Where a 7 mm round cable enters a motor, a small metal box is screwed on a flat face. Both the box's foot and the cable must be sealed against solid objects of 1 mm and more and splashes of water (IP44), and also against dust and splashes of oil.
Datum: centre of the box's foot on the flat face, x toward the cable's exit.
- Box foot: 31 mm along x, 24 mm wide, corners 1.2 mm; outer walls 2 mm.
- Screwed down, the foot stays 0.8 mm off the face. It rests on three round feet of 4.8 mm at (-11, 7), (11, 7) and (11, -7).
- Cable axis: along x, 5 mm above the face.
- The box has a tunnel for it from x = 6.3 to 15.5 mm: an arch of 4.2 mm radius round the cable's axis, with nearly upright sides down to the foot.
- Wires need the space inside the box, up to x = 6.3 mm.
- The seal can be threaded on before the cable's end is fitted.
- 20,000 a year.

A flat gasket and a separate grommet would meet in a joint just where water can enter. One moulded piece closes both paths. Oil rules out natural rubber, so it is NBR.

The flat part is 1 mm thick and is squeezed to the 0.8 mm that the box's feet allow, or 20%. It follows the foot's outline, with 4.8 mm holes for the feet. Its rim is 3.2 mm wide, so it reaches 1.2 mm inside the 2 mm walls and still seals if it shifts a little.

At the exit an arch stands on the flat part and fills the tunnel. Its radius is 4.4 mm against 4.2 mm in the box, so closing the box presses it inward. The eye is 6.6 mm for a 7 mm cable and grips before any screw is tightened. The eye is a closed ring, which is possible because the part is threaded on first. A pin forms it in the mould.

The part in CadQuery (millimetres):

```python
"""Box gasket. Gasket and cable grommet in one. It is threaded on when the lead is made up, and is drawn before it is squeezed"""

from math import radians, tan
import cadquery as cq

BOX_L = 31
BOX_W = 24
BOX_X = 11
BOX_Y = 7
BOX_SCREWS = [(-BOX_X, BOX_Y), (BOX_X, BOX_Y), (BOX_X, -BOX_Y)]
SINK_D = 6.4
BOX_FOOT_D = 4.8  # feet that take the screws' force past the gasket
GASKET_T = 1
GASKET_WEB = 3.2
CABLE_D = 7
CABLE_H = 5
GROMMET_R = 4.4
CLAMP_X = 6.3
CABLE_GRIP = 0.4  # the gasket's eye is that much smaller than the cable


def lean(height, angle):
    return height * tan(radians(angle))


def outline(height, *corners):
    """A closed outline, extruded to height; a third number rounds that corner."""
    body = cq.Workplane("XY").polyline([c[:2] for c in corners]).close().extrude(height)
    for c in corners:
        if len(c) == 3:
            body = body.edges(cq.selectors.NearestToPointSelector((*c[:2], height / 2))).fillet(c[2])
    return body


def box_room(wall, height):
    """What a lead box and its gasket leave free for the wires."""
    x, y, boss = wall - BOX_L / 2, BOX_W / 2 - wall, SINK_D / 2 + 1.4
    return outline(
        height,
        (x, -y, 1.5),
        (CLAMP_X, -y, 1.5),
        (CLAMP_X, y, 1.5),
        (boss - BOX_X, y, 1),
        (boss - BOX_X, BOX_Y - boss, 4),
        (x, BOX_Y - boss, 1),
    )


def grommet_outline(r, height):
    """The arch in which the cable is clamped."""
    side = lean(height, 1.5)
    return (
        cq.Workplane("YZ", origin=(CLAMP_X, 0, 0))
        .moveTo(-r, height)
        .lineTo(-r - side, 0)
        .lineTo(r + side, 0)
        .lineTo(r, height)
        .threePointArc((0, height + r), (-r, height))
        .close()
    )


gasket = (
    cq.Workplane("XY")
    .box(BOX_L, BOX_W, GASKET_T, centered=(True, True, False))
    .edges("|Z")
    .fillet(1.2)
    .cut(box_room(GASKET_WEB, GASKET_T))
    .union(grommet_outline(GROMMET_R, CABLE_H).extrude(BOX_L / 2 - CLAMP_X))
    .cut(cq.Workplane("XY").pushPoints(BOX_SCREWS).circle(BOX_FOOT_D / 2).extrude(GASKET_T))
    .cut(cq.Workplane("YZ").center(0, CABLE_H).circle((CABLE_D - CABLE_GRIP) / 2).extrude(BOX_L))
)

result = gasket
```
